When a robot's shoulder overruns its limit at full speed, this stop must take up 1,230 J before the castings meet, 22 mm after first contact. It stands in a Ø34 bore, 48 mm deep, in the turret's ductile iron wall; an M6 thread continues from the bore's floor. A steel block on the arm arrives sideways. Its lower edge passes 40 mm above the bore's mouth and the arm's face 56 mm above it, and it must meet the stop 19 mm from the bore's axis. At the drive's peak torque, with the arm's weight added, the block leans on the stop with 30 kN, which must leave no set. The turret's seat should see no more than about 90 kN. After a crash the fitter replaces the stop from the open side. Each arm has two, so 2,400 are made a year.

Bending steel takes much energy in little room, so the stop is a pin made to bend. I turn it from 42CrMo4 bar as sold, quenched and tempered to 900 to 1,100 MPa. Further hardening would make it snap.

A Ø38 head meets the block. It stands 48 mm high, reaches 8 mm past the block's edge, about half of that at full diameter, and clears the arm by 8. Below it the waist tapers from Ø28 to Ø22, so that yielding spreads along it. With the weakest bar it bends at 3,309 mm³ × 900 MPa / 41 mm = 73 kN; over 18 mm that is about 1.3 kJ, to be proved by a crash test. At 30 kN the root sees 30,000 × 41 / 2,028 = 606 MPa, below the 650 MPa yield.

The shank fills the bore with 0.04 mm of play and carries the blow. An M6 screw only keeps it there. Its head sits 32 mm below the mouth, where the pin stays straight, and a Ø11 bore lets a key reach it. After a full-speed crash the bent bore blocks the key: the pin's head then stands 14 to 17 mm aside, and a straight 5 mm ball-end key passes only up to about 8. So the fitter first saws the waist through 10 mm above the mouth. The key then reaches the screw, and the stub gives a grip to pull the shank out.

The model, in FreeCAD:

```python
"""J2 buffer."""

import math
import FreeCAD as App
import Part
from FreeCAD import Vector

Z = Vector(0, 0, 1)
CLEARANCE = {3: 3.4, 4: 4.5, 5: 5.5, 6: 6.6, 8: 9, 10: 11, 12: 13.5}  # ISO 273
HEAD = {3: 5.5, 4: 7, 5: 8.5, 6: 10, 8: 13, 10: 16, 12: 18}  # ISO 4762
SLIP = 0.04
LEAD_IN = 0.5

BUFFER_HEAD_D = 38
J2_SHANK_D, J2_SEATED, J2_BUFFER_H = 34, 48, 48
J2_ROOT, J2_NECK = (14, 3, 5), (11, 36, 6)  # the waist's ends: radius, height over the seat, fillet
SCREW_SIZE = 6
SCREW_GRIP = 16  # from the tapped piece's face to under the head


def corner(before, here, after, radius):
    """Where a corner's arc starts, its middle and its end."""
    come, go = (here - before).normalize(), (after - here).normalize()
    turn = come.getAngle(go)
    reach, inward = radius * math.tan(turn / 2), (go - come).normalize()
    centre = here + inward * (radius / math.cos(turn / 2))
    return here - come * reach, centre - inward * radius, here + go * reach


def half_section():
    """Half the section of the buffer, with its edges broken."""
    shank_r, head_r = (J2_SHANK_D - SLIP) / 2, BUFFER_HEAD_D / 2
    bottom, top = -J2_SEATED, J2_BUFFER_H

    # both flanks rise at 45 degrees
    root, neck = Vector(J2_ROOT[0], 0, J2_ROOT[1]), Vector(J2_NECK[0], 0, J2_NECK[1])
    shank_end = Vector(shank_r, 0, root.z - (shank_r - root.x))
    head_start = Vector(head_r, 0, neck.z + (head_r - neck.x))
    root_arc = corner(shank_end, root, neck, J2_ROOT[2])
    neck_arc = corner(root, neck, head_start, J2_NECK[2])

    shank = Part.makePolygon([
        Vector(0, 0, bottom),
        Vector(shank_r - LEAD_IN, 0, bottom),
        Vector(shank_r, 0, bottom + LEAD_IN),
        shank_end,
        root_arc[0],
    ])
    head = Part.makePolygon([
        neck_arc[2],
        head_start,
        Vector(head_r, 0, top - LEAD_IN),
        Vector(head_r - LEAD_IN, 0, top),
        Vector(0, 0, top),
        Vector(0, 0, bottom),
    ])
    waist = [
        Part.Arc(*root_arc).toShape(),
        Part.LineSegment(root_arc[2], neck_arc[0]).toShape(),
        Part.Arc(*neck_arc).toShape(),
    ]
    return Part.Face(Part.Wire(shank.Edges + waist + head.Edges))


def make_j2_buffer():
    pin = half_section().revolve(Vector(0, 0, 0), Z, 360)
    length = J2_SEATED + J2_BUFFER_H
    clearance = Part.makeCylinder(CLEARANCE[SCREW_SIZE] / 2, length, Vector(0, 0, -J2_SEATED))
    heads = Part.makeCylinder((HEAD[SCREW_SIZE] + 1) / 2, length - SCREW_GRIP, Vector(0, 0, SCREW_GRIP - J2_SEATED))
    return pin.cut(heads).cut(clearance)


result = make_j2_buffer()
Part.show(result)
```
